At each side of a riderless bicycle a small nylon wheel catches the machine at rest, and this piece is the pin on which that wheel turns; two are needed a year. The wheel's hub is 28.2 mm long with a 12.4 mm bore, and the pin is held in a 4 mm plate with a vertical slot, 8.4 mm wide and 48 mm long, between two 1.6 mm washers and with a 9.2 mm high M8 nut behind. The tyre brings 70 N upward, 18.2 mm out from the plate's face, the wheel must spin freely once the nut is tight, and its height must be resettable with spanners, indoors.

If the nut clamped the wheel, the wheel would bind, so the pin is a shoulder bolt: the nut pulls a step against the plate's washer and leaves the hub loose. The 12 mm shoulder is 29 mm long, 0.8 mm more than the hub, and runs with 0.4 mm of play in the bore.

Behind the step an 8 mm end, 18 mm long, passes washer, plate, washer and nut, which take 16.4 mm together. It slides in the slot for height setting. Friction at 0.15 needs about 470 N of clamping to hold 70 N, which an M8 nut gives easily.

If the clamped faces helped with no bending at all, the thread's core, 3 mm behind the step, would see 70 × 19.6 = 1,370 N mm, or 52 MPa.

I turn it from 17 mm hexagon bar in free-cutting steel. The bar itself leaves a 5 mm spanner head that retains the wheel, so no flats need milling.

The part in CadQuery (millimetres):

```python
"""Stub axle. The origin is in the middle of the step, z points outward to the head, and the plate's face lies at z = -1.6."""

import math

import cadquery as cq

STUB_D = 12
STUB_L = 29
STUB_THREAD = (3, 18)
STUB_AF = 17


shank = cq.Workplane("XY").circle(4).extrude(-STUB_THREAD[1]).faces("<Z").edges().chamfer(0.8)
journal = cq.Workplane("XY").circle(STUB_D / 2).extrude(STUB_L).faces("<Z").edges().chamfer(0.5)
head = (
    cq.Workplane("XY")
    .workplane(offset=STUB_L)
    .polygon(6, STUB_AF / math.cos(math.pi / 6))
    .extrude(5)
)

result = journal.union(shank).union(head)
```
